A sealed battery of 181 × 76 × 167 mm and 5.3 kg, its edges rounded to 3 mm, stands on the flat aluminium floor of a rover hull, and this part must keep it from sliding while letting it lift straight out for a change in the field. Measured from the battery's inner long face, a bulkhead stands 30 mm behind it, the battery's outer face is at 76, a hold-down strap 30 mm wide is fixed by an M5 thread at 90 on the centreline and needs a flat foot as far as 102, and other equipment begins at 104. Bumps reach 2 g in any direction; the floor must not be pierced, since dust and water lie beneath it; eight of these are needed a year.

The sideways force is 5.3 × 9.81 × 2 = 104 N, which low lips can take, and they leave the battery free to lift out. I cut 1.2 mm 5052-H32 on the laser and bend up three lips, 22 mm high, with 0.8 mm of play round the battery.

The fourth side stays open. There the floor runs on for 26 mm past the battery and takes a pressed-in M5 stud in a 5 mm hole, where the strap's foot closes the box.

The floor may not be drilled, so the tray is bonded to it. Its base is about 185 × 104 mm, and 104 N sideways over that is less than 0.01 MPa. The strap loads the bond harder, since a bump upward pulls at the stud. The strap comes down 12 mm inward of the stud and its foot ends 12 mm beyond it, so the foot pries: if all 104 N came there, the stud would pull with up to 208 N. Sheet of 1.2 mm spreads that over a spot only some 10 mm wide, not over the whole foot. On 79 mm² it is 2.6 MPa, and a toughened epoxy, which I take for this bond, holds some 20 MPa in tension.

The back lip is shorter than the tray is wide, and the side lips start 10 mm in from it. The two corners stay open, so all three lips can be bent without welding.

The model, in FreeCAD:

```python
"""Battery tray.

y is counted from the middle of the hull, so that the battery's inner long face lies at y = 112; z = 0 is the tray's underside.
"""

import FreeCAD as App
import Part
from FreeCAD import Vector

SKIN = 1.2
BEND_R = 2
BATTERY = (181, 76, 167)
BATTERY_Y = 150
BATTERY_PLAY = 0.8
STUD_Y = 202


def rounded(shape, centres, radius):
    """Fillets the edges that have their middles at the given points."""
    edges = [e for e in shape.Edges if any((e.CenterOfMass - c).Length < 1e-4 for c in centres)]
    return shape.makeFillet(radius, edges)


BATTERY_IN = BATTERY_Y - BATTERY[1] / 2
TRAY_LIP = 22
FOOT_END = STUD_Y + 12

half, back = BATTERY[0] / 2 + BATTERY_PLAY + SKIN, BATTERY_IN - BATTERY_PLAY - SKIN

# Floor with the two side lips
start = BATTERY_IN + 8
middle = (start + FOOT_END) / 2
section = [
    (-half, TRAY_LIP), (-half, 0), (half, 0), (half, TRAY_LIP),
    (half - SKIN, TRAY_LIP), (half - SKIN, SKIN), (-half + SKIN, SKIN), (-half + SKIN, TRAY_LIP),
]
outline = Part.makePolygon([Vector(x, start, z) for x, z in section + section[:1]])
tray = Part.Face(outline).extrude(Vector(0, FOOT_END - start, 0))
tray = rounded(tray, [Vector(x, middle, SKIN) for x in (-half + SKIN, half - SKIN)], BEND_R)
tray = rounded(tray, [Vector(x, middle, 0) for x in (-half, half)], BEND_R + SKIN)

# Floor with the back lip
section = [
    (back, TRAY_LIP), (back, 0), (BATTERY_Y, 0),
    (BATTERY_Y, SKIN), (back + SKIN, SKIN), (back + SKIN, TRAY_LIP),
]
outline = Part.makePolygon([Vector(-(half - 10), y, z) for y, z in section + section[:1]])
back_lip = Part.Face(outline).extrude(Vector(2 * (half - 10), 0, 0))
back_lip = rounded(back_lip, [Vector(0, back + SKIN, SKIN)], BEND_R)
back_lip = rounded(back_lip, [Vector(0, back, 0)], BEND_R + SKIN)

tray = tray.fuse(back_lip).removeSplitter()
tray = tray.cut(Part.makeCylinder(5 / 2, SKIN + 2, Vector(0, STUD_Y, -1)))

result = tray
Part.show(result)
```
